- Holds a drone's main board and heat spreader on four soft dampers, away from rotor vibration. All that hangs on them weighs 9 g.
- Datum: centre axis and the board's underside.
- Board: 42.6 mm across, 0.8 thick; holes at radius 18.9, at 40, 140, 220 and 315°, for 1.6 x 5 screws.
- Spreader: 42.6 mm disc, underside at -2.5, notched 4.1 mm wide round the screws. A squeezed pad presses it down; its underside needs air.
- Dampers: radius 24.6, at 30, 150, 210 and 330°. Each has a 2.4 mm neck that grips a 1.2 mm plate with its top at 0.
- Fixed board above: underside at +4.7.
- Floor below: at -5.8 out to radius 22, curving up to -2.6 at radius 27.
- In a 1 m fall, movement must stop after 0.6 mm up or down.
- 200,000 a year.

An open ring does the job with little mass and leaves the spreader's underside to the air. It is PC-ABS, injection moulded, which brings ledge, bosses and ears in one shot.

The ring's wall is 1.0 mm thick and 45.4 mm across. A ledge inside it, also 1.0 mm thick, carries the spreader's rim. Four bosses, 3.6 mm across and tied to the wall, rise past the spreader's notches to the board. Their uneven angles let board and spreader fit one way only.

The bosses also run down to -5.2, which is 0.6 mm above the floor. So they stop the carrier in a fall, and give the screws 4.2 mm of thread. Four posts on the rim end at +4.1 and do the same against the board above.

Each damper has an ear, 1.2 mm thick, with 1.3 mm of material round its hole and a small bevel on top to lead the damper's head in.

The part in FreeCAD (millimetres):

```python
"""Carrier. It is drawn from its ledge's underside: z = 0 lies 3.5 below the main board's underside.
The constants in _Z are heights in the whole drone. The flight board is the fixed board above; the belly is the floor below, 1 mm thick from BELLY_Z up."""

import FreeCAD as App
import Part
from FreeCAD import Vector
from math import asin, cos, degrees, pi, radians, sin, tan

DRAFT = 0.6
WALL = 1.0
BELLY_Z = 6.6
PILOT_D = 1.3
BOSS_D = 3.6
FLIGHT_Z = 18.1  # underside of the flight board
MAIN_Z = 13.4  # underside of the main board
MAIN_SCREW_R = 18.9
MAIN_SCREW_ANGLES = (40, 140, 220, 315)  # uneven, so that board and spreader fit one way
CARRIER_Z = 9.9
CARRIER_R = 22.7
DAMPER_R = 24.6
DAMPER_ANGLES = (30, 150, 210, 330)
DAMPER_NECK = 2.4
CARRIER_EAR = 1.2
SWAY = 0.6  # so far the carrier sinks before its bosses meet the belly, or rises before its posts meet the flight board

ORIGIN = Vector(0, 0, 0)
UP = Vector(0, 0, 1)


def polar(r, angle):
    return r * cos(radians(angle)), r * sin(radians(angle))


def turned(points):
    """A half section (radius, height) revolved about z."""
    corners = [Vector(r, 0, z) for r, z in points]
    return Part.Face(Part.makePolygon(corners + corners[:1])).revolve(ORIGIN, UP, 360)


def around(shape, angles):
    """Copies of a shape, turned about z."""
    return [shape.rotated(ORIGIN, UP, a) for a in angles]


def line(a, b):
    return Part.LineSegment(a, b).toShape()


def arc(a, b, c):
    return Part.Arc(a, b, c).toShape()


def rectangle(x, length, width, z):
    """A rectangle's outline, centred on (x, 0)."""
    x1, x2, y = x - length / 2, x + length / 2, width / 2
    return Part.makePolygon([Vector(x1, -y, z), Vector(x2, -y, z), Vector(x2, y, z), Vector(x1, y, z), Vector(x1, -y, z)])


def tied_boss(r, length, width, height):
    """A drafted boss on the origin with a tie along x; the draft rounds the inner corners between them."""
    d = height * tan(radians(DRAFT))
    y = width / 2
    a = asin(y / r)
    x = r * cos(a)

    # corners on the +y side: boss and tie meet at p, and part into q and s at the top
    p = Vector(x, y, 0)
    q = Vector((r - d) * cos(a), (r - d) * sin(a), height)
    s = Vector(x, y - d, height)
    e = Vector(length, y, 0)
    f = Vector(length - d, y - d, height)
    # the same corners on the -y side
    p2, q2, s2, e2, f2 = [Vector(v.x, -v.y, v.z) for v in (p, q, s, e, f)]
    # middle of the small arc between q and s
    middle = 1.25 * pi + a / 2
    m = Vector(x + d * cos(middle), y + d * sin(middle), height)
    m2 = Vector(m.x, -m.y, m.z)

    bottom = Part.Wire([arc(p, Vector(-r, 0, 0), p2), line(p2, e2), line(e2, e), line(e, p)])
    upper = Part.Wire([
        arc(q, Vector(d - r, 0, height), q2),
        arc(q2, m2, s2),
        line(s2, f2),
        line(f2, f),
        line(f, s),
        arc(s, m, q),
    ])
    faces = [
        Part.Face(bottom),
        Part.Face(upper),
        line(p, q).revolve(ORIGIN, UP, 360 - 2 * degrees(a)),
        line(p, q).revolve(p, UP, 90 - degrees(a)),
        line(p2, s2).revolve(p2, UP, 90 - degrees(a)),
        Part.Face(Part.makePolygon([p, e, f, s, p])),
        Part.Face(Part.makePolygon([p2, e2, f2, s2, p2])),
        Part.Face(Part.makePolygon([e, e2, f2, f, e])),
    ]
    return Part.makeSolid(Part.Shell(faces))


MAIN_SCREWS = [polar(MAIN_SCREW_R, a) for a in MAIN_SCREW_ANGLES]

top, inside = MAIN_Z - CARRIER_Z, CARRIER_R - WALL
rim = turned([(inside - 1.3, 0), (CARRIER_R - 0.1, 0), (CARRIER_R, top), (inside, top), (inside - 0.1, WALL), (inside - 1.3, WALL)])
rim = rim.rotated(ORIGIN, UP, MAIN_SCREW_ANGLES[0])  # its seam lies within a boss

# ears for the dampers
ear_z = top - CARRIER_EAR
a, b = Vector(inside + 0.4, -2.5, ear_z), Vector(DAMPER_R, -2.5, ear_z)
c, d = Vector(DAMPER_R, 2.5, ear_z), Vector(inside + 0.4, 2.5, ear_z)
outline = Part.Wire([line(a, b), arc(b, Vector(DAMPER_R + 2.5, 0, ear_z), c), line(c, d), line(d, a)])
ear = Part.Face(outline).extrude(Vector(0, 0, CARRIER_EAR))
ear = ear.cut(Part.makeCylinder(DAMPER_NECK / 2, CARRIER_EAR + 2, Vector(DAMPER_R, 0, ear_z - 1)))
# lead-ins for their heads
ear = ear.cut(Part.makeCone(DAMPER_NECK / 2, DAMPER_NECK / 2 + 0.25, 0.25, Vector(DAMPER_R, 0, top - 0.25)))

# posts that stop the carrier in a crash, before the boards' parts meet
post_h = FLIGHT_Z - MAIN_Z - SWAY
inset = 2 * post_h * tan(radians(DRAFT))
post = Part.makeLoft([
    rectangle(CARRIER_R - WALL / 2, WALL - 0.06, 1.6, top),
    rectangle(CARRIER_R - WALL / 2, WALL - 0.06 - inset, 1.6 - inset, top + post_h),
], True, True)

# bosses under the main board, tied to the rim
boss = tied_boss(BOSS_D / 2, inside + 0.4 - MAIN_SCREW_R, 1.2, top)
boss = boss.translated(Vector(MAIN_SCREW_R, 0, 0))

foot_h = CARRIER_Z - BELLY_Z - WALL - SWAY
feet = [Part.makeCylinder(BOSS_D / 2 - 0.1, foot_h, Vector(x, y, -foot_h)) for x, y in MAIN_SCREWS]

carrier = rim.multiFuse(around(boss, MAIN_SCREW_ANGLES)).removeSplitter()
carrier = carrier.multiFuse(around(ear, DAMPER_ANGLES) + around(post, MAIN_SCREW_ANGLES) + feet).removeSplitter()
for x, y in MAIN_SCREWS:
    carrier = carrier.cut(Part.makeCylinder(PILOT_D / 2, foot_h + top + 2, Vector(x, y, -foot_h - 1)))

result = carrier
Part.show(result)
```
